Each gripper carries one of these, so that an operator can clamp it to the robot by hand. Depths run down from the hub face it is drawn against; angles start at the gripper's pin.

Above, the hub has a Ø6 dowel standing 3 mm down, on radius 21 at 290°. The part enters 2.5 mm off centre toward 110° and slides home with the dowel already engaged. Around it is a socket of Ø63.6. Two opposed lips reach in to radius 29.7; their 30° slopes pass through radius 31.5 at depth 2 and fall toward the centre. The lips' holder ends at depth 8, and the gripper must clear it.

Below, the gripper needs four M6 on Ø50 at 45, 135, 225 and 315°, a Ø6 pin hole on the same circle at 0°, and a Ø31.5 centring bore.

It carries 5 kg, and the clamp pushes sideways with 310 N. One goes with each robot, 2,500 a year; customers with more grippers buy more.

The sideways push has to become an upward pull, so the rim's underside is a 30° cone that matches the lips. The rim is Ø63 and 2 mm thick at its edge. Below the cone the neck is Ø59, 0.2 mm clear of the lips.

The plate is 9.5 mm thick, which puts the gripper 1.5 mm below the lips' holder and gives the M6 threads their full length. 7075-T6 is chosen for those threads and for the rim, which slides under load at each change. The round form is turned; holes and slot are then milled, and the plate is black anodised.

The dowel needs a slot, not a hole, because the plate slides 2.5 mm over it. The slot is 6.03 mm wide, so it still fixes the angle, and 3.5 mm deep. It leaves 0.5 mm beyond the dowel at both ends of the slide, so the lips and not the dowel set the position.

CAD program (CadQuery, mm):

```python
"""Tool plate. z runs up toward the robot, and the hub face, depth 0, lies at z = -9; angles run anticlockwise seen from above."""

import math
import cadquery as cq

LEAD = 0.5  # lead-in chamfers
TOOL_RECESS = (15.75, 6.5)
TOOL_CIRCLE = 25
TOOL_SCREWS = (45, 135, 225, 315)
TOOL_PIN = (6, 6.5)
CHANGER_HUB = 9
PLATE_R, PLATE_RIM, PLATE_NECK, PLATE_HEIGHT, WEDGE = 31.5, 2, 29.5, 9.5, 30  # the tool plate and the cone under its rim
PLATE_WAY = 110
PLATE_SHIFT = 2.5
DOWEL_OUT = 3
KEY_R = 21


def tan(angle):
    return math.tan(math.radians(angle))


def polar(r, angle):
    return (r * math.cos(math.radians(angle)), r * math.sin(math.radians(angle)))


def around(r, angles):
    return [polar(r, a) for a in angles]


def on_cone(r):
    """A point of the cone on which both lips draw the tool plate up against the hub."""
    return r, -CHANGER_HUB - PLATE_RIM - (PLATE_R - r) * tan(WEDGE)


def tool_plate_profile():
    top, face, bore = -CHANGER_HUB, -CHANGER_HUB - PLATE_HEIGHT, TOOL_RECESS[0]
    return [(bore, face), (PLATE_NECK, face), on_cone(PLATE_NECK), on_cone(PLATE_R), (PLATE_R, top), (bore, top)]


# stays on the tool; holes and bore as in ISO 9409-1-50-4-M6, but without its outer pilot of 63
plate = (
    cq.Workplane("XZ")
    .polyline(tool_plate_profile())
    .close()
    .revolve(360, (0, 0, 0), (0, 1, 0))
    .faces("<Z or >Z")
    .edges()
    .chamfer(LEAD)
)
plate = (
    plate.faces(">Z")
    .workplane(origin=(0, 0, 0))
    .pushPoints([polar(-KEY_R - PLATE_SHIFT / 2, PLATE_WAY)])
    .slot2D(PLATE_SHIFT + 1 + TOOL_PIN[0] + 0.03, TOOL_PIN[0] + 0.03, PLATE_WAY)
    .cutBlind(-(DOWEL_OUT + 0.5))
)
plate = (
    plate.faces(">Z")
    .workplane(origin=(0, 0, 0))
    .pushPoints(around(TOOL_CIRCLE, TOOL_SCREWS))
    .hole(6)
)
plate = (
    plate.faces(">Z")
    .workplane(origin=(0, 0, 0))
    .pushPoints([(TOOL_CIRCLE, 0)])  # 6 H7
    .hole(TOOL_PIN[0])
)

result = plate
```
